The deck of a telescoping robot chassis has a long slot down its middle. Each side of the slot is the bare edge of a 3 mm ASA cover sheet, 282 mm long and 31 mm from the centreline, and it flaps. Only one end of this edge is fixed, where the sheet joins the next cover; the other end is free. The sheet's outer side folds down 170 mm from the edge. Give that edge some stiffness.

Another cover slides 1 mm above the sheet, so nothing may stand on top. It begins at the cross plate named below and hides the edge from there to the free end. A moving strut uses the slot: stay at least 31 mm from the centreline. A cross plate passes underneath as the chassis shortens. Its top lies 9 mm below the sheet from 44 mm outward, and a notch nearer the middle leaves 60 mm of depth out to 35 mm from the centreline. Just behind the plate, on one side of the slot, the head of a lid's screw passes right under the edge, 17 mm below the sheet.

A hand may press on the edge with 20 N, and it must not touch the cross plate. Sun and rain. Two per robot, 100 a year.

Stiffness has to come from depth, and the only depth is inside the cross plate's notch. So the lip is an angle: a 22 mm flange bonded under the sheet, and a leg that goes down 14 mm right at the slot's edge. The leg lies between 31 and 34 mm from the centreline, inside the notch and 3 mm above the lid's screw.

It is 3 mm ASA, cut by laser and bent hot over a form with a 3 mm inside radius. The same plastic as the cover bonds well to it and moves with it in the sun.

The angle is about 30 times as stiff as a flat strip of its width. Bonded to the sheet and held at both ends, it would sink about 1.8 mm under 20 N, and the flange's underside is 6 mm above the cross plate. But the far end is free. A push there sinks the lip 16 times as far, about 28 mm, and still over 13 mm if the whole sheet helps from its outer fold. With the lip alone, the edge would hit the cross plate.

So the cross plate's designer is asked for an acetal slide pad on the plate's top under each flange, 5 mm high and reaching from 46 to 60 mm from the centreline, held by a screw with a sunk head. The lip is drawn to suit: its flange reaches 53 mm from the centreline and so has 7 mm of each pad under it. The lips rely on these pads and don't go into use without them. The edge then lands on the pad after 1 mm and stays off the plate, and the lip is held at both ends wherever a hand can reach it; a push at the very end of the edge is to be tested. The model below is of the lip alone; the slide pads belong to the cross plate.

The part in CadQuery (millimetres):

```python
"""Slot lip."""

import cadquery as cq

SKIN = 3
SLOT_X = 31
NOSE_END = 395
NOSE_SEAM = 112
SEAM_W = 1

half = (NOSE_END - NOSE_SEAM - SEAM_W) / 2
bend = 2 * SKIN  # outside radius; the inside radius is one thickness

# bonded under each edge of the slot, which it stiffens
lip = (
    cq.Workplane("XZ")
    .moveTo(SLOT_X, -14)
    .lineTo(SLOT_X, -bend)
    .tangentArcPoint((SLOT_X + bend, 0), relative=False)
    .lineTo(SLOT_X + 22, 0)
    .lineTo(SLOT_X + 22, -SKIN)
    .lineTo(SLOT_X + bend, -SKIN)
    .tangentArcPoint((SLOT_X + SKIN, -bend), relative=False)
    .lineTo(SLOT_X + SKIN, -14)
    .close()
    .extrude(half, both=True)
)

result = lip
```
